A roller table for a metal saw has two 3,000 mm side rails, each made of two of these pieces set back to back; we need 600 a year. Along its top and bottom the finished rail must hold sliding tapped bars, 30 mm wide and 10 mm thick, whose M10 screws come out through a lengthwise gap and can be clamped anywhere. Bearing housings with a 38 mm wide base sit on top, and the roller tubes' ends turn 30 mm from the rail's centre plane; the discs in them stand 4 mm proud, 1.7 mm above the rail's top. Cross members are held by M10 screws at mid-height, 20, 1,000, 2,000 and 2,980 mm from one end. The worst load is 2.9 kN down, 650 mm from one support in a 1,400 mm span. Our press brake takes 3 m.

No single sheet can form a central web with a lipped channel on both sides of it, so the rail is split down its middle plane. Each half is 3 mm S235, laser-cut and folded six times: a flat web, then a slope, a side and a lip at top and bottom. Two halves make a rail 110 mm deep and 44 mm wide, which stays 8 mm clear of the roller tubes and over 6 mm clear of their discs.

The channels are 38 mm wide inside with a 12 mm mouth, so a 30 mm bar slides freely and grips 9 mm under each lip. The housing's base bears on the lips out to their bends, which pass its load to the side walls.

The load gives 2.9 kN × 650 × 750/1,400 mm = 1.0 kNm. On the pair's 21 cm³ that is 48 MPa. Four 11 mm holes take the cross members' screws. They lie at mid-height, where bending stress is lowest, as do fifteen 24 × 11 mm slots at 200 mm pitch.

CAD program (build123d, mm):

```python
"""Rail half. Origin at mid-length and mid-height, on the finished rail's centre plane; Y runs along the rail, Z up."""

from math import radians, tan
from build123d import *

SHEET, BEND_R = 3, 3
M10_CLEAR = 11
LENGTH = 3000
RAIL_W, RAIL_H, RAIL_MOUTH, RAIL_SIDE, RAIL_SLOPE = 44, 110, 12, 20, 30
WEB_SLOT_L, WEB_SLOT_PITCH, WEB_SLOTS = 24, 200, 15
CROSS_INSET = 20
CROSS_Y = (CROSS_INSET, LENGTH / 3, 2 * LENGTH / 3, LENGTH - CROSS_INSET)
LIP_Z, SIDE_X, KNEE_Z = (RAIL_H - SHEET) / 2, (RAIL_W - SHEET) / 2, RAIL_H / 2 - RAIL_SIDE
WEB_Z = KNEE_Z - (SIDE_X - SHEET / 2) * tan(radians(RAIL_SLOPE))
RAIL_HEAD = [(SHEET / 2, WEB_Z), (SIDE_X, KNEE_Z), (SIDE_X, LIP_Z), (RAIL_MOUTH / 2, LIP_Z)]
RAIL_LINE = [(x, -z) for x, z in reversed(RAIL_HEAD)] + RAIL_HEAD


def folded_section(line):
    with BuildSketch() as section:
        with BuildLine():
            FilletPolyline(*line, radius=BEND_R + SHEET / 2)
        trace(line_width=SHEET)
    return section.sketch


with BuildPart() as rail:
    with BuildSketch(Plane.XZ):
        add(folded_section(RAIL_LINE))
    extrude(amount=LENGTH / 2, both=True)
    with BuildSketch(Plane.YZ):
        with GridLocations(WEB_SLOT_PITCH, 0, WEB_SLOTS, 1):
            SlotOverall(WEB_SLOT_L, M10_CLEAR)
        with Locations(*[(y - LENGTH / 2, 0) for y in CROSS_Y]):
            Circle(M10_CLEAR / 2)
    extrude(amount=SHEET, mode=Mode.SUBTRACT)

result = rail.part
```
